Dirt is sucked up into a pool robot's bag through a rectangular inlet. When the pump stops it must not fall back, so the inlet needs a non-return closure.

Take the inlet's centre as the datum, x along it. The opening is 120 × 20 mm in a flat, level frame whose rim is about 2.9 mm wide. Two bosses flush with the rim take 3.5 mm screws at x = ±42, y = 17.5. A clamping bar, with its near edge at y = 12, will press your part down there. Flow is 8.5 m³/h upward, about 1 m/s, and must meet little resistance. Afterwards up to 2 kg of wet dirt lies in the bag above. Expect chlorine, grit and leaves. Each robot has four inlets: 12,000 a year.

A flat rubber sheet held along one long edge does this without a hinge or spring. The flow bends it up along the edge of the clamping bar. When the pump stops, its own stiffness and weight lay it back, and the dirt above presses it onto the rim.

EPDM withstands chlorinated water and is a little heavier than water. The sheet is 1.5 mm thick and 130 × 39 mm. It reaches 5 mm past the opening at both ends and along the free edge, so it covers the whole rim even if it settles slightly askew. On the clamped side it runs to y = 24, behind the screws.

The two holes are 4 mm for the 3.5 mm screws, and the corners have 3 mm radii. With no feature out of the plane, a steel-rule die cuts outline and holes in one stroke, and no mould is needed.

The part in build123d (millimetres):

```python
"""Inlet flap."""

import math
from functools import cache
from build123d import *

INLET = (120, 20)
CUT = Mode.SUBTRACT


def oblong(x, y, r=0):
    """A rectangle between (low, high) or to each side, with round corners."""
    (x0, x1), (y0, y1) = (v if isinstance(v, tuple) else (-v, v) for v in (x, y))
    return [(x0, y0, r), (x1, y0, r), (x1, y1, r), (x0, y1, r)]


def outline(points, inset=0):
    """A face through anticlockwise corners (x, y, radius). inset moves all sides inward, or each by its own amount."""
    count = len(points)
    insets = inset if isinstance(inset, list) else [inset] * count
    corners = [Vector(*p[:2]) for p in points]
    ways = [(corners[(k + 1) % count] - corners[k]).normalized() for k in range(count)]
    bends = []
    for k, p in enumerate(points):
        a, b = ways[k - 1], ways[k]
        sine = a.cross(b).Z
        at = corners[k] + (b * insets[k - 1] - a * insets[k]) / sine
        r = max(p[2] - math.copysign(1, sine) * (insets[k - 1] + insets[k]) / 2, 0.3) if len(p) > 2 and p[2] else 0
        half = math.acos(a.dot(b)) / 2
        bends.append((at - a * r * math.tan(half), at + (b - a).normalized() * r * (1 / math.cos(half) - 1), at + b * r * math.tan(half), r))
    edges = []
    for k, (start, middle, end, r) in enumerate(bends):
        if r:
            edges.append(Edge.make_three_point_arc(start, middle, end))
        edges.append(Edge.make_line(end, bends[(k + 1) % count][0]))
    return Face(Wire(edges))


def row(count, pitch):
    return [(k - (count - 1) / 2) * pitch for k in range(count)]


FLAP_SCREWS = [(x, INLET[1] / 2 + 7.5) for x in row(2, 84)]
FLAP_T = 1.5
INLET_FLAP = oblong(INLET[0] / 2 + 5, (-INLET[1] / 2 - 5, INLET[1] / 2 + 14), 3)


def drilled_sheet(points, thickness):
    with BuildPart() as part:
        with BuildSketch():
            add(outline(points))
            with Locations(*FLAP_SCREWS):
                Circle(2, mode=CUT)
        extrude(amount=thickness)
    return part.part


@cache
def make_inlet_flap():
    return drilled_sheet(INLET_FLAP, FLAP_T)


result = make_inlet_flap()
```
